- Joins the rotor of a small outrunner motor to its bearings and centres the propeller. Heights are in mm from the motor's mounting face.
- Bearings: bore 2, inner rings 3.2 across, at 0 to 2.5 and 7.2 to 9.7. The rotor must go in by hand and come out again for service.
- Rotor shell: bore 2 from 10 up to 12.4, a permanent joint.
- Propeller: seat at 12.4, hub 6 high, bore 1.55. Its own screws take the torque.
- End play is set with a shim, 0.2 to 0.4 thick, under the lower bearing.
- Below the mounting face there is a hole 5 across and 4 deep.
- Thrust pulls the rotor upward with 5 N, at up to 36,000 rpm.
- 8,000 are needed a year.

The shaft needs three fits on one axis: a slip in the bearings, a press in the shell and a loose spigot for the propeller. I turn it from 420 stainless wire, harden it against crash bending and wear, and grind the fits.

The journal is 1.99 mm, so the rotor slides in by hand. Above it a collar, 2.8 mm across and 0.3 mm thick, rests on the upper bearing's inner ring and stays inside that ring's 3.2 mm. The shell is pressed down to the collar on a 2.01 mm seat. A 1.5 mm stud, 5 mm long, then centres the propeller and stays below the top of its hub.

Thrust pulls upward, so the stop is at the bottom: a groove for a 1.5 mm E-clip, 0.3 mm below the mounting face, with 0.8 mm of shaft beyond it. The clip goes on from the side once the shim is in. The end stands 1.6 mm below the face, inside the hole.

CAD program (CadQuery, mm):

```python
"""Motor shaft."""

import cadquery as cq

TUBE_H = 9.7
SHIM_T = 0.3
GROOVE_D = 1.5
GROOVE_W = 0.5
GROOVE_LAND = 0.8
GROOVE_TOP = -SHIM_T  # below the mounting face, so that the clip goes on from the side; the shim is picked for an end play of 0.05 to 0.15
SHAFT_FOOT = GROOVE_TOP - GROOVE_W - GROOVE_LAND
EDGE = 0.15
SEAT_Z = 12.4
COLLAR_D, COLLAR_T = 2.8, 0.3  # of the shaft: the bell is pressed down to it, and it bears on the upper bearing's inner ring
CEILING_Z = TUBE_H + COLLAR_T
SHAFT_D, STUD_D, STUD_L, PRESS = 2, 1.5, 5, 0.01
JOURNAL_D = SHAFT_D - 0.01  # a slip fit in both bearings: the rotor goes in by hand, and pulls out once its clip is off

journal, seat, stud, tip = JOURNAL_D / 2, (SHAFT_D + PRESS) / 2, STUD_D / 2, SEAT_Z + STUD_L
shaft = (
    cq.Workplane("XZ")
    .polyline([
        (0, SHAFT_FOOT), (journal - EDGE, SHAFT_FOOT), (journal, SHAFT_FOOT + EDGE), (journal, TUBE_H), (COLLAR_D / 2, TUBE_H), (COLLAR_D / 2, CEILING_Z),
        (seat, CEILING_Z), (seat, SEAT_Z - seat + stud), (stud, SEAT_Z), (stud, tip - EDGE), (stud - EDGE, tip), (0, tip),
    ])
    .close()
    .revolve(360, (0, 0), (0, 1))
)
groove = cq.Workplane("XY", origin=(0, 0, GROOVE_TOP)).circle(SHAFT_D).circle(GROOVE_D / 2).extrude(-GROOVE_W)

result = shaft.cut(groove)
```
